A suction fan sits over the air intake of a window robot. Air that slips in between fan and intake is lost vacuum, so this joint needs a seal. We build 30,000 robots a year.

Everything is centred on the fan's axis. The lower face is a round plastic rim, 62 mm inside and 68 mm outside. The upper face is the fan's flat inlet plate, which screws hold 1.4 mm above the rim. Air holes inside the rim reach out to radius 29.2 mm and must stay open. Outside it, the nearest screw boss begins at radius 37.7 mm.

The pressure difference is 3 kPa. The joint sees damp air and the fan's vibration. It is put together by hand, from above, and nobody should have to hold the seal in place.

The screws fix the gap at 1.4 mm, so the seal only has to fill it softly. I use closed-cell foam 2 mm thick. It is squeezed by 0.6 mm, or 30%, which takes up unevenness in both mouldings and puts little load on the plate. Open-cell foam would let air through.

The ring measures 69 mm outside and 61 mm inside. It overhangs the 3 mm rim by 0.5 mm on either edge, so a ring laid slightly off centre still covers it. Its inner edge at radius 30.5 mm leaves the air holes free.

An adhesive back holds it on the rim while the fan is lowered. Two round rules in one die cut it from sheet.

The model, in build123d:

```python
"""Fan gasket."""

from build123d import *

PLENUM = (62, 68)
FAN_GASKET_T = 2
CUT = Mode.SUBTRACT


def cornered(corners, plane=Plane.XY):
    """An outline through corners (x, y, radius)."""
    with BuildSketch(plane) as outline:
        with BuildLine():
            Polyline(*[c[:2] for c in corners], close=True)
        make_face()
        for x, y, radius in corners:
            if radius:
                fillet(outline.vertices().sort_by_distance((x, y, 0))[0], radius)
    return outline.sketch


FAN_GASKET_RULES = [PLENUM[1] + 1, PLENUM[0] - 1]
rules = FAN_GASKET_RULES
thickness = FAN_GASKET_T

with BuildPart() as piece:
    with BuildSketch():
        for line in rules:
            mode = Mode.ADD if line is rules[0] else CUT
            add(cornered(line), mode=mode) if isinstance(line, list) else Circle(line / 2, mode=mode)
    extrude(amount=thickness)

result = piece.part
```
